A nylon fan wheel is pressed onto the aluminium rotor of its motor. Warm, damp nylon would lose its grip, so an insert in the wheel's hub has to make the fit. Heights are from the rotor's shoulder, on which the wheel rests.

- Rotor seat: 92 mm across, ±0.018, from height 0 to 10.5; from height 3.5 up it is 1 mm of aluminium cast over an iron ring.
- Wheel floor round the seat: 3.4 mm thick, out to radius 53. A nylon collar rises from it to height 10.5 at radius 48.5. The nylon is moulded round the insert.
- The nylon must neither turn on the insert nor go off centre as it swells.
- Torque 0.12 N m; a transport knock pulls the 0.2 kg wheel off with 80 N.
- −25 °C at standstill, up to about 90 °C at the rotor; condensation.
- Make 200,000 a year.

Steel neither swells nor creeps, and it grows as the iron under the seat does, so heat and cold hardly change the joint. I blank the ring from 0.8 mm galvanised sheet and draw its hole up into a collar, whose bore the punch sizes.

The bore is 91.9 mm, ±0.05, which makes the fit 0.03 to 0.17 mm tight. At 0.03 mm the hoop stress is 68 MPa, or 1.2 MPa on the seat. The collar bears over about 7 mm of its height. With a friction of 0.12, it holds 300 N and 14 N m, far above the load.

The bend at the collar's foot has an inside radius of 1.5 mm and leads the ring onto the rotor. The flange starts at height 1, so nylon closes round both its faces, and it ends at radius 52, inside the wheel's floor. Fourteen half-round notches of 5 mm in its rim fill with nylon. They carry the torque and keep the wheel centred.

CAD program (CadQuery, mm):

```python
"""Hub ring. Moulded into the wheel, it keeps the press fit that warm, damp nylon would lose; its notches drive and centre the wheel.
z runs from the motor's mounting face; the rotor's shoulder, height 0 in the brief, lies at FLOOR_Z."""

import cadquery as cq

FLOOR_Z = 21.5
HUB_Z = 32
SEAT_R = 46
SEAT_TIGHT = 0.1
HUB_T = 0.8
HUB_BEND = 1.5
HUB_FLANGE_R = 52
HUB_SKIN = 1
NOTCHES = 14
NOTCH_D = 5
HUB_R = SEAT_R - SEAT_TIGHT / 2

trim = 0

back, rim = FLOOR_Z + HUB_SKIN, HUB_FLANGE_R + trim
ring = (
    cq.Workplane("XZ")
    .moveTo(HUB_R, HUB_Z)
    .lineTo(HUB_R, back + HUB_BEND + HUB_T)
    .tangentArcPoint((HUB_BEND + HUB_T, -HUB_BEND - HUB_T))
    .lineTo(rim, back)
    .lineTo(rim, back + HUB_T)
    .lineTo(HUB_R + HUB_T + HUB_BEND, back + HUB_T)
    .tangentArcPoint((-HUB_BEND, HUB_BEND))
    .lineTo(HUB_R + HUB_T, HUB_Z)
    .close()
    .revolve(360, (0, 0, 0), (0, 1, 0))
)
notches = (
    cq.Workplane("XY")
    .workplane(offset=back)
    .polarArray(HUB_FLANGE_R, 0, 360, NOTCHES)
    .circle(NOTCH_D / 2 - trim)
    .extrude(HUB_T)
)

result = ring.cut(notches)
```
